At the bottom of a humanoid robot's torso one piece joins the side frames, holds two drives that tilt the trunk, and rests on the waist's pivot. With that pivot as origin, y forward and z up, the frames' inner faces are at x = ±98, with M5 screws at y = −28 and 8, z = 47 and 110, and two for a rail at y = −26 and 8, z = 32. The drives, 80 mm across, face forward at x = ±54, z = 77; their mounting faces are at y = 15, with six M3 on 73 mm round a 58 mm seal and the 50 mm output that turns in it, and their cranks turn ahead of y = 21. The pivot's cross reaches x = ±24 and bears the piece by pins in 12 mm bushes, whose flanges lie at x = ±33. A receiver's cover (M3 at x = ±14, z = 113) and later covers fasten behind, at y = −38. Each crank rod pulls up to 2.8 kN; 400 a year.

Drives, pivot and frames must keep their places under 5.5 kN from the two rods, so I make them one piece, milled from a 6061 block mainly from front and back.

A front web from y = 5 to 19 holds the drives. Their pockets leave 4 mm plates for the screws, and these plates end 2 mm before the cranks' plane. The screws need button heads, 1.65 mm high: M3 cap heads, at 3 mm, would strike the cranks. The sides keep pads 14 mm thick, enough for M5 threads 11.3 mm deep.

Two ears reach down to z = −12 on either side of a 50 mm slot for the cross. Each is 8 mm thick at the bush and takes half the rods' pull, 2.8 kN. A 5 mm back plate, V-shaped toward the ears, ties them to the sides; where the recess for leads crosses it, 3 mm is left.

The rest is opened up to save weight: behind the drives, in the side walls, and under the pockets. A shallow recess in the back takes leads. The back also has the receiver's threads, and M3, M4 and M5 threads for later covers.

The model, in CadQuery:

```python
"""Waist cradle. A web that holds the two waist drives, between two side walls and a post. Its V-shaped back plate and its ears reach down to the cross."""

import cadquery as cq

PITCH = {2: 0.4, 2.5: 0.45, 3: 0.5, 4: 0.7, 5: 0.8, 6: 1.0}  # ISO metric coarse
CLEAR = {2.5: 2.9, 3: 3.4, 4: 4.5, 5: 5.5, 6: 6.6}  # ISO 273 medium
LEAD = 0.4  # lead-in on bores, spigots and shaft ends
MOUNT_T = 4
DRIVE_D = 80  # housing
DRIVE_PROUD = 6  # output face ahead of the clamp ring
DRIVE_SEAL = 50  # bore
DRIVE_MOUNT = 73  # bolt circle of six M3 in the front face
BUSH_D = 12
FORK_IN = 25
FORK_OUT = 33
CRADLE_COVER_HOLES = ((36, 8, 4), (49, 10, 3), (0, 78, 5))
WAIST_DRIVE = (54, 21, 77)
CRADLE_BACK, CRADLE_TOP, CRADLE_SLOT = -38, 121, 42
CRADLE_WEB, CRADLE_SKIN, CRADLE_PAD = 5, 5, 84  # the front web's rear face; the V-shaped back plate; the pads for the side screws begin here
CRADLE_SCREWS, RAIL_SCREWS = ((-28, 110), (8, 110), (-28, 47), (8, 47)), ((-26, 32), (8, 32))
FRAME_IN = 98
CHIN_SCREWS = ((-14, 113), (14, 113))


def outline(points):
    """A sketch through points (u, v) or (u, v, corner radius)."""
    sketch = cq.Sketch().polygon([p[:2] for p in (*points, points[0])])
    for u, v, radius in (p for p in points if len(p) > 2):
        corner = cq.selectors.NearestToPointSelector((u, v, 0))
        sketch = sketch.reset().vertices(corner).fillet(radius)
    return sketch.reset()


def along_x(points, low, high):
    """Extrudes an outline in (y, z)."""
    return cq.Workplane("YZ", origin=(low, 0, 0)).placeSketch(outline(points)).extrude(high - low)


def along_y(points, low, high):
    """Extrudes an outline in (x, z)."""
    return cq.Workplane("XZ", origin=(0, high, 0)).placeSketch(outline(points)).extrude(high - low)


def tapped(plane, spots, size, depth):
    """Blind tapped holes; the core drill runs two pitches deeper."""
    core = round((size - PITCH[size]) * 20) / 20
    holes = plane.pushPoints(spots).circle(size / 2).extrude(-depth)
    return holes.union(plane.pushPoints(spots).circle(core / 2).extrude(-depth - 2 * PITCH[size]))


drive_x, drive_y, drive_z = WAIST_DRIVE
front, skin, pad = drive_y - DRIVE_PROUD + MOUNT_T, CRADLE_BACK + CRADLE_SKIN, CRADLE_PAD

# right half
cradle = along_y(
    [(0, CRADLE_SLOT), (FORK_IN, CRADLE_SLOT, 8.5), (FORK_IN, -12), (40, -12, 8), (82, 10, 15), (FRAME_IN, 26), (FRAME_IN, CRADLE_TOP), (0, CRADLE_TOP)],
    CRADLE_BACK, front)
cradle = cradle.cut(along_x([(CRADLE_BACK, -3), (-16, -12), (CRADLE_BACK, -12)], 0, FRAME_IN))

# the drive's pocket, the opening for its output, and its screws' holes
mount = cq.Workplane("XZ", origin=(drive_x, front, drive_z))
cradle = (
    cradle
    .cut(mount.workplane(offset=MOUNT_T).circle(DRIVE_D / 2).extrude(60))
    .cut(mount.circle(DRIVE_SEAL / 2 + 1).extrude(MOUNT_T))
    .cut(mount.polarArray(DRIVE_MOUNT / 2, 0, 360, 6).circle(CLEAR[3] / 2).extrude(MOUNT_T))
)

cradle = (
    cradle
    .cut(along_y([(20, CRADLE_TOP), (20, 85), (pad, 85), (pad, CRADLE_TOP)], CRADLE_BACK, CRADLE_WEB))
    .cut(along_y([(3, 46, 6.2), (45, 46), (45, 68), (3, 68, 6.2)], CRADLE_BACK, CRADLE_WEB))
    .cut(along_y([(38, 24, 6.2), (68, 24, 6.2), (74, 50), (32, 50)], CRADLE_BACK, CRADLE_BACK + 2))  # the leads lie in this recess
    .cut(along_y([(FORK_OUT - 3, 38, 6.2), (FORK_OUT - 3, 15, 6.2), (pad - 8, 15, 6.2), (pad - 2, 24, 6.2), (pad - 2, 40, 6.2), (66, 34, 20), (42, 34, 20)], skin, front))
    .cut(along_x([(skin + 4, -20), (front, -20), (front, 11), (skin + 4, 11, 8.5)], FORK_OUT, FRAME_IN))
    .cut(along_x([(CRADLE_BACK + 7, 55, 8.5), (CRADLE_WEB, 55, 8.5), (CRADLE_WEB, 102, 8.5), (CRADLE_BACK + 7, 102, 8.5)], pad - 2, FRAME_IN))
)

# bush seat with a lead-in
bush = (
    cq.Workplane("XY")
    .polyline([(FORK_OUT, 0), (FORK_OUT, BUSH_D / 2 + LEAD), (FORK_OUT - LEAD, BUSH_D / 2), (FORK_OUT - 8, BUSH_D / 2), (FORK_OUT - 8, 0)])
    .close()
    .revolve(360, (0, 0, 0), (1, 0, 0))
)
cradle = cradle.cut(bush)
cradle = cradle.cut(tapped(cq.Workplane("YZ", origin=(FRAME_IN, 0, 0)), CRADLE_SCREWS + RAIL_SCREWS, 5, 11.3))

# both halves, with the post's window and the holes in the back
cradle = cradle.mirror("YZ", union=True)
cradle = cradle.cut(along_y([(0, 86, 4.5), (15, CRADLE_TOP - 17, 4.5), (-15, CRADLE_TOP - 17, 4.5)], CRADLE_BACK, front))
back = cq.Workplane("XZ", origin=(0, CRADLE_BACK, 0))
cradle = cradle.cut(tapped(back, CHIN_SCREWS, 3, 8))
for x, z, size in CRADLE_COVER_HOLES:
    cradle = cradle.cut(tapped(back, [(across, z) for across in {x, -x}], size, 1.5 * size))

result = cradle
```
